Design the hooked finger of a child's gripper. Four identical ones sit side by side at 13 mm pitch, so we need 40 a year.

Datum is the knuckle axis, x forward, z up, hand nearly closed. A 3.9 mm shaft passes through the datum, and a 2 mm steel pin at (1.4, 5.0) fixes the angle between the fingers. Spacers between them leave 4 mm for each finger and are bonded to its sides. A thumb 5 mm wide, with its tip at (25, −42), closes between the two middle fingers.

The fingers turn from 6° further closed to 45° open. Fixed teeth on the housing, from 160° to 200° round the axis and between radii of 5.4 and 8 mm, must stop the outer fingers at both ends.

One fingertip may have to take 15 N that pries it open. Reach from axis to tip: 45 to 60 mm. It should hook a cup handle.

Forty small hooks a year are too few for a mould, so they are printed in PA12, lying on their side. The shaft and pin bores are reamed afterwards to 4 and 2.05 mm.

The finger is two straight lengths and a short hooked end, with a round tip of 2.2 mm radius at (32.5, −36.5), 51 mm from the axis to its end. Its depth follows the bending moment. Just outside the 16 mm hub it is 8.7 mm deep, and 15 N on a 42 mm lever gives 630 N·mm on 50 mm³, or 12.6 MPa. Towards the tip it tapers to 4.4 mm.

A recess in the hub, outside a 5 mm radius, runs from 115° to 206°. Its two shoulders meet the housing's tooth at 45° open and 6° closed, so no separate stop is needed. Every finger has the recess, though only the outer two use it, which keeps all four alike.

The model, in OpenSCAD:

```openscad
// Finger, lying on its side: the origin is on the knuckle axis at mid-thickness, y here is the brief's z (up), and z here runs along the knuckle axis.

$fn = 96;

CLOSED = -6;  // knuckle angles: the thumb 1 mm in between the middle fingers, and 53 mm open
OPEN = 45;
LEAD_IN = 0.3;
FINGER_T = 4;
FINGER_BACK = [[0, 3.8], [24.5, -9], [36.3, -24]];
FINGER_TIP = [32.5, -36.5];
FINGER_TIP_R = 2.2;
FINGER_PAD = [[31, -26], [20, -15.3], [0, -6.3]];
BEND_R = 4;  // outside and inside of a digit's bends
CROOK_R = 1;
HUB_R = 8;
STOP_R = 5;
STOP_FLANKS = [160, 200];
SHAFT_BORE = 4;
PULL_CRANK = 5.2;
PULL_ANGLE = 74;
LINK_BORE = 2.05;
BEND_STEPS = 16;  // facets in each bend
eps = 0.01;

function polar(r, angle, centre = [0, 0]) = centre + r * [cos(angle), sin(angle)];

function heading(a, b) = atan2(b[1] - a[1], b[0] - a[0]);

// Where a line from the point touches the circle.
function tangent(point, centre, r, side) =
    polar(r, heading(centre, point) + side * acos(r / norm(point - centre)), centre);

PULL_PIN = polar(PULL_CRANK, PULL_ANGLE);

// The points of an arc of radius r that rounds the corner p between a and b.
function bend(a, p, b, r) =
    let (
        u = (a - p) / norm(a - p),
        v = (b - p) / norm(b - p),
        half = acos(u * v) / 2,
        centre = p + (u + v) / norm(u + v) * r / sin(half),
        start = heading(centre, p + u * r / tan(half)),
        end = heading(centre, p + v * r / tan(half)),
        sweep = (end - start + 540) % 360 - 180
    )
    [for (i = [0:BEND_STEPS]) polar(r, start + sweep * i / BEND_STEPS, centre)];

// A closed outline with a radius at each corner.
module outline(points, radii) {
    n = len(points);
    polygon([
        for (i = [0:n - 1])
            let (p = points[i])
            each radii[i] == 0
                ? [p]
                : bend(points[(i + n - 1) % n], p, points[(i + 1) % n], radii[i])
    ]);
}

// A bore along z, centred on the origin, with a lead-in at each mouth.
module bore(d, length) {
    r = d / 2;
    h = length / 2;
    rotate_extrude()
        polygon([
            [0, -h - eps], [r + LEAD_IN, -h - eps], [r + LEAD_IN, -h], [r, LEAD_IN - h],
            [r, h - LEAD_IN], [r + LEAD_IN, h], [r + LEAD_IN, h + eps], [0, h + eps]
        ]);
}

// The side of a finger or thumb: a hub, straight phalanges and a round tip.
module digit(upper, tip, tip_r, lower, upper_r, lower_r, hub_r) {
    points = concat(
        upper,
        [tangent(upper[len(upper) - 1], tip, tip_r, -1 * -1 * -1), tangent(lower[0], tip, tip_r, 1)],
        lower
    );
    radii = concat(
        [0], [for (i = [1:len(upper) - 1]) upper_r],
        [0, 0],
        [for (i = [1:len(lower) - 1]) lower_r], [0]
    );
    outline(points, radii);
    circle(hub_r);
    translate(tip)
        circle(tip_r);
}

difference() {
    linear_extrude(FINGER_T, center = true)
        digit(FINGER_BACK, FINGER_TIP, FINGER_TIP_R, FINGER_PAD, BEND_R, CROOK_R, HUB_R);

    // the shoulders of this recess are the open and the closed stop
    linear_extrude(FINGER_T + 2 * eps, center = true)
        difference() {
            polygon([
                [0, 0],
                polar(2 * HUB_R, STOP_FLANKS[0] - OPEN),
                polar(2 * HUB_R, STOP_FLANKS[1] - CLOSED)
            ]);
            circle(STOP_R);
        }

    bore(SHAFT_BORE, FINGER_T);
    translate(PULL_PIN)
        bore(LINK_BORE, FINGER_T);
}
```
